Inside a bench console, a 5 mm thick lid is screwed down along both sides, and this piece supports one side of it and takes two of its M3 x 12 screws. The screws stand 100 mm apart, 7 mm in from the side wall.

The wall is 5 mm acrylic with two slots, each 30.2 mm long and 8.4 mm high, centred 70 mm apart and midway between the screws. The slots' upper edges are level with the lid's underside. Leads and boards fill the console, so the piece may reach no more than 15 mm in from the wall. The lid comes off for service many times over the rig's life; otherwise it carries only its own weight and a leaning hand. Ten a year are needed.

Repeated unscrewing is the hard part here, because threads in plastic wear. The strip is therefore cut from 8 mm acrylic: an M3 x 12 screw has 7 mm left after the lid, 2.3 diameters of thread. Acrylic also cements to the wall like any other panel, with no inserts to buy.

The strip is 12 x 120 mm. The threaded holes run right through, 7 mm from the wall and so 5 mm from the free edge, which leaves 3.5 mm of material beside the thread. At each end 10 mm remains beyond the hole's centre.

Two tabs, 30 mm long and 5 mm deep, fill the wall's thickness. Pushed up against the slots' upper edges, they set the height of the lid, and they add cemented area to carry the load into the wall. The laser cuts the outline; the holes are drilled and tapped.

The part in build123d (millimetres):

```python
"""Ledge. The origin is in the middle of the strip's underside; the wall's inner face is at x = 6, the lid's underside at z = 8."""

from build123d import *

SHEET = 5
CASE_W = 400
INNER_W = CASE_W - 2 * SHEET
TAPPED_SHEET = 8  # over two diameters of thread
CLEAT_W, CLEAT_TAB = 12, 30  # the strip's width; a tab's length along the wall
COVER_SCREWS = (376, 41)
COVER_SCREW = 3
CLEAT_HOLE_X = (COVER_SCREWS[0] - INNER_W + CLEAT_W) / 2  # from the middle of the strip
LEDGE_L = 120
LEDGE_TABS = 70
DIVIDER_SCREWS = (COVER_SCREWS[0], 100)  # apart

with BuildPart() as ledge:
    with BuildSketch():
        Rectangle(CLEAT_W, LEDGE_L)
        with Locations(((CLEAT_W + SHEET) / 2, 0)), GridLocations(1, LEDGE_TABS, 1, 2):
            Rectangle(SHEET, CLEAT_TAB)
    extrude(amount=TAPPED_SHEET)
    with Locations((CLEAT_HOLE_X, 0, TAPPED_SHEET)), GridLocations(1, DIVIDER_SCREWS[1], 1, 2):
        Hole(COVER_SCREW / 2)

result = ledge.part
```
